This is the housing of a small two-finger air gripper. Origin: rear face on the bore's axis; x forward, y to the port side, z up.

- Two pistons run in a 10 mm bore. A cap with an 11 mm flange seats at x 3.6 under a DIN 472 circlip.
- Jaw levers 6.4 mm thick turn on 2.5 x 14 mm dowels at x 35.8, y ±5, each loaded to 100 N. An M2 x 4 set screw at z 5.2 locks each dowel from its narrow side. Piston lugs 6.3 mm wide stop at x 28.1.
- Two M3 fittings with 5 mm gaskets: one feeds x 18.2 to 19.4, the other the chamber ahead of x 6.6, past an M2 x 0.25 needle held by a 3 mm collar. A 2.05 mm ball, pressed in from the rear, shuts the drilled end of that air way.
- A sensor bracket, feet 6.3 mm, neck 5.1 mm, slides along a narrow side.
- M3 mounts: broad faces x 23, y ±8; narrow sides x 27, z ±5.7; rear y/z 9/6 and -9/-6.
- Unoiled air to 6 bar, 9 bar proof.
- 3,000 a year.

The bracket needs a lipped slot along the whole side, so I extrude the section in 6063 with a T-slot in each narrow side, then saw, bore and mill it. The outside is 23 x 16.4 mm and the length 38.6 mm. The bore is honed and hard anodised to run with unoiled air. The wall to the T-slot is 1.4 mm; at 9 bar that is 0.9 x 5 / 1.4 = 3.2 MPa.

A 6.5 mm slot, 10.5 mm deep, takes the levers and stops the lugs. Ahead of the running bore the diameter opens to 10.4 mm, so seals pass the slot's edges uncut. The dowel holes end on a ledge and go on at 2 mm for a drift.

The closing feed slants by 14° from its port's hole into the bore. That hole leaves 0.95 mm to the T-slot at the tap drill and 0.7 mm at the thread; at 9 bar that is 0.9 x 1.5 / 0.7 = 1.9 MPa. The opening feed is a 1.6 mm duct drilled from the rear, which meets the needle's bore. Each port has a 6 mm spot face, a full seat for the gasket. The mouth over the needle's collar is staked.

The model, in build123d:

```python
"""Body."""

import math
from build123d import *

M2, M2_5, M3 = 2, 2.5, 3
PITCH = {M2: 0.4, M2_5: 0.45, M3: 0.5}
FINE = 0.25  # pitch of the needle's M2 thread
LEAD = 0.3  # lead-in chamfer
BREAK = 0.2  # chamfer on edges, small pins and holes
DRILL_POINT = 140
BODY_L, BODY_W, BODY_H = 38.6, 23, 16.4
BODY_R = 0.4  # edges of the extrusion
BORE = 10
SLOT_W, SLOT_DEPTH = 6.5, 10.5  # the levers' slot
RELIEF, RELIEF_CONE = 10.4, 0.35  # keeps the seals off the slot's edges as they go in
RECESS, RECESS_DEPTH = 11, 3.6  # 11 H9 after anodising: locating recess and seat of the cap
CLIP_X, CLIP_SLOT, CLIP_GROOVE = 1.5, 1.1, 11.4  # DIN 472 groove for an 11 bore
GROOVE_MOUTH, GROOVE_LIP = 5.4, 1.6  # two like T-slots: either takes the switch bracket
GROOVE_W, GROOVE_FLOOR, GROOVE_R = 6.6, 6.4, 0.2  # behind their lips
PIVOT_X, PIVOT_Y = 35.8, 5
PIVOT_D = 2.5
SHAFT_SEAT, KNOCK_D = 15.2, 2  # each dowel stops on a ledge in the lower cheek; the hole goes on for a drift
LOCK_Z = 5.2
FACE_MOUNT_X, FACE_MOUNT_PITCH = 23, 16  # M3, right through
SIDE_MOUNT_X, SIDE_MOUNT_PITCH = 27, 11.4  # M3
REAR_MOUNTS = [(9, 6), (-9, -6)]  # y, z of two M3, diagonal on 18 x 12
MOUNT_DEPTH, MOUNT_DRILL = 6, 7
PORT_X = 18.8  # M3 x 0.5 ports: the upper one closes, the lower one opens
PORT_Z = 5.5
PORT_THREAD, PORT_DRILL = 4, 7.3
SPOT_FACE_D, SPOT_FACE_DEPTH = 6, 0.3  # a full, machined seat for each fitting's gasket
FEED_D, FEED_SLANT, FEED_RISE = 1, 14, 0.7  # from the closing port to the gap between the pistons
DUCT_D, DUCT_Y, DUCT_Z, DUCT_L = 1.6, 4.5, -5.9, 18.4  # drilled from the rear, past the needle, to the opening port
BALL_SEAT, BALL_SEAT_L = 2, 2.6  # reamed
NEEDLE_X, NEEDLE_BORE, NEEDLE_BORE_L = 7.2, 3, 4.6  # reamed; the O-ring works here, outside the thread
NEEDLE_THREAD, NEEDLE_DRILL = 7.3, 7.9  # M2 x 0.25, depths from the side face; the needle has room to go on until it meets a seat drilled oversize
SEAT_D, SEAT_L = 1, 11.5  # from the needle to the inlet
INLET_D, INLET_DROP = 8, 1.5  # a crescent under the bore leads into the rear chamber
GLAND_W = 1.3
COLLAR_SUNK = 0.4
STAKE_D, STAKE_LIP = 4, 2.6  # a ring punch closes the bore's mouth over the collar, so that the key can't jack it out
SIDE_Y = BODY_W / 2
LIP_Y = SIDE_Y - GROOVE_LIP
SLOT_X = BODY_L - SLOT_DEPTH
LOW = (Align.CENTER, Align.CENTER, Align.MIN)


def turned(u, v, degrees):
    """The point (u, v) turned about the origin."""
    a = math.radians(degrees)
    return u * math.cos(a) - v * math.sin(a), u * math.sin(a) + v * math.cos(a)


def point_depth(d):
    """Length of a drill's point."""
    return d / 2 / math.tan(math.radians(DRILL_POINT / 2))


def revolved(outline, plane=Plane.XZ, mode=Mode.ADD):
    """Revolves an outline of (radius, length) about the plane's upright axis."""
    with BuildSketch(plane, mode=Mode.PRIVATE) as half:
        Polygon(*outline, align=None)
    revolve(half.sketch, Axis(plane.origin, plane.y_dir), mode=mode)


def bored(steps, lead=BREAK):
    """Outline of a drilled hole along +z: (diameter, depth) steps, a mouth chamfered lead deep, and the drill's point."""
    outline = [(0, 0), (steps[0][0] / 2 + BREAK, 0), (steps[0][0] / 2, lead)]
    for (d, depth), (smaller, _) in zip(steps, [*steps[1:], (0, 0)]):
        outline += [(d / 2, depth), (smaller / 2, depth + point_depth(d - smaller))]
    return outline


def tapped(d, thread, drill):
    return [(d, thread), (d - PITCH[d], drill)]


def gland(at, d, floor, width=GLAND_W):
    """The four corners of a groove in a diameter d."""
    return [(d / 2, at), (floor / 2, at), (floor / 2, at + width), (d / 2, at + width)]


SIDE_MOUNTS = [(SIDE_MOUNT_X, s * SIDE_MOUNT_PITCH / 2) for s in (1, -1)]
PORTS = [(PORT_X, s * PORT_Z) for s in (1, -1)]
FACE_MOUNTS = [(FACE_MOUNT_X, s * FACE_MOUNT_PITCH / 2) for s in (1, -1)]
PIVOTS = [(PIVOT_X, s * PIVOT_Y) for s in (1, -1)]
LOCK_THREAD, LOCK_DRILL = SIDE_Y - PIVOT_Y, SIDE_Y - PIVOT_Y + PIVOT_D / 8
FEED_START = (PORT_X, SIDE_Y, PORT_Z + FEED_RISE)
FEED_WAY = (0, *turned(-1, 0, FEED_SLANT))
FEED_L = SIDE_Y


def body_section():
    """The extruded section, y across and z up: a T-slot in each narrow side."""
    with BuildSketch(mode=Mode.PRIVATE) as section:
        RectangleRounded(BODY_W, BODY_H, BODY_R)
        for side in (-1, 1):
            with Locations((side * (GROOVE_FLOOR + LIP_Y) / 2, 0)):
                RectangleRounded(LIP_Y - GROOVE_FLOOR, GROOVE_W, GROOVE_R, mode=Mode.SUBTRACT)
            with Locations((side * SIDE_Y, 0)):
                Rectangle(3 * GROOVE_LIP, GROOVE_MOUTH, mode=Mode.SUBTRACT)
        fillet([v for v in section.vertices() if abs(v.X) > LIP_Y + 1 and abs(v.Y) < GROOVE_W], BODY_R)
    return section.sketch


staked = True

def drill(at, way, steps, lead=BREAK):
    mouth_plane = Plane(at, z_dir=way)
    revolved(bored(steps, lead), Plane(at, mouth_plane.x_dir, -mouth_plane.y_dir), Mode.SUBTRACT)

with BuildPart() as body:
    extrude(Plane.YZ * body_section(), BODY_L)
    revolved([(0, 0), (RECESS / 2 + LEAD, 0), (RECESS / 2, LEAD), *gland(CLIP_X, RECESS, CLIP_GROOVE, CLIP_SLOT), (RECESS / 2, RECESS_DEPTH),
              (BORE / 2 + BREAK, RECESS_DEPTH), (BORE / 2, RECESS_DEPTH + RELIEF_CONE), (BORE / 2, SLOT_X - LEAD - RELIEF_CONE), (RELIEF / 2, SLOT_X - LEAD),
              (RELIEF / 2, BODY_L - LEAD), (RELIEF / 2 + LEAD, BODY_L), (0, BODY_L)], Plane((0, 0, 0), (0, 0, 1), (0, 1, 0)), Mode.SUBTRACT)
    with BuildSketch(Plane.XZ):  # the slot, with a lead-in for the levers
        cheek = [(SLOT_X, SLOT_W / 2), (BODY_L - LEAD, SLOT_W / 2), (BODY_L, SLOT_W / 2 + LEAD)]
        Polygon(*[(x, -z) for x, z in cheek], *cheek[::-1], align=None)
    extrude(amount=BODY_W, both=True, mode=Mode.SUBTRACT)
    with BuildSketch(Plane.YZ.offset(SLOT_X + 2 * LEAD)):  # the same lead-in along both sides, where the levers go in
        with Locations((SIDE_Y, 0), (-SIDE_Y, 0)):
            with GridLocations(0, SLOT_W, 1, 2):
                RegularPolygon(LEAD, 4)
    extrude(amount=SLOT_DEPTH, mode=Mode.SUBTRACT)
    for x, y in PIVOTS:
        drill((x, y, BODY_H / 2), (0, 0, -1), [(PIVOT_D, SHAFT_SEAT), (KNOCK_D, BODY_H)])
        with Locations(Plane((x, y, -BODY_H / 2), z_dir=(0, 0, -1))):
            CounterSinkHole(KNOCK_D / 2, PIVOT_D / 2 + BREAK, BODY_H - SHAFT_SEAT, counter_sink_angle=90)
    for side in (1, -1):
        for x, y in FACE_MOUNTS:
            drill((x, y, side * BODY_H / 2), (0, 0, -side), [(M3, BODY_H / 2 - 2)])
        for x, z in SIDE_MOUNTS:
            drill((x, side * SIDE_Y, z), (0, -side, 0), tapped(M3, MOUNT_DEPTH, MOUNT_DRILL))
        drill((PIVOT_X, side * SIDE_Y, LOCK_Z), (0, -side, 0), tapped(M2, LOCK_THREAD, LOCK_DRILL))
    for y, z in REAR_MOUNTS:
        drill((0, y, z), (1, 0, 0), tapped(M3, MOUNT_DEPTH, MOUNT_DRILL))
    for x, z in PORTS:
        with Locations(Plane((x, SIDE_Y, z), z_dir=(0, 1, 0))):
            Hole(SPOT_FACE_D / 2, SPOT_FACE_DEPTH)
        drill((x, SIDE_Y - SPOT_FACE_DEPTH, z), (0, -1, 0), tapped(M3, PORT_THREAD - SPOT_FACE_DEPTH, PORT_DRILL - SPOT_FACE_DEPTH))
    drill((0, DUCT_Y, DUCT_Z), (1, 0, 0), [(BALL_SEAT, BALL_SEAT_L), (DUCT_D, DUCT_L)])
    drill((NEEDLE_X, SIDE_Y, -PORT_Z), (0, -1, 0), [(NEEDLE_BORE, NEEDLE_BORE_L), (M2, NEEDLE_THREAD), (M2 - FINE, NEEDLE_DRILL), (SEAT_D, SEAT_L)], RELIEF_CONE)
    with Locations(Plane((NEEDLE_X, 0, -INLET_DROP), z_dir=(1, 0, 0))):
        Cylinder(INLET_D / 2, CLIP_SLOT, mode=Mode.SUBTRACT)
    with Locations(Plane(FEED_START, z_dir=FEED_WAY)):
        Cylinder(FEED_D / 2, FEED_L, align=LOW, mode=Mode.SUBTRACT)
    if staked:  # the lip over the needle's collar, and the punch's mark round it
        mouth = Plane((NEEDLE_X, SIDE_Y, -PORT_Z), (1, 0, 0), (0, 0, -1))
        revolved(gland(0, STAKE_D, STAKE_LIP, COLLAR_SUNK), mouth)
        revolved([(NEEDLE_BORE / 2, 0), (STAKE_D / 2, 0), (STAKE_D / 2, COLLAR_SUNK)], mouth, Mode.SUBTRACT)

result = body.part
```
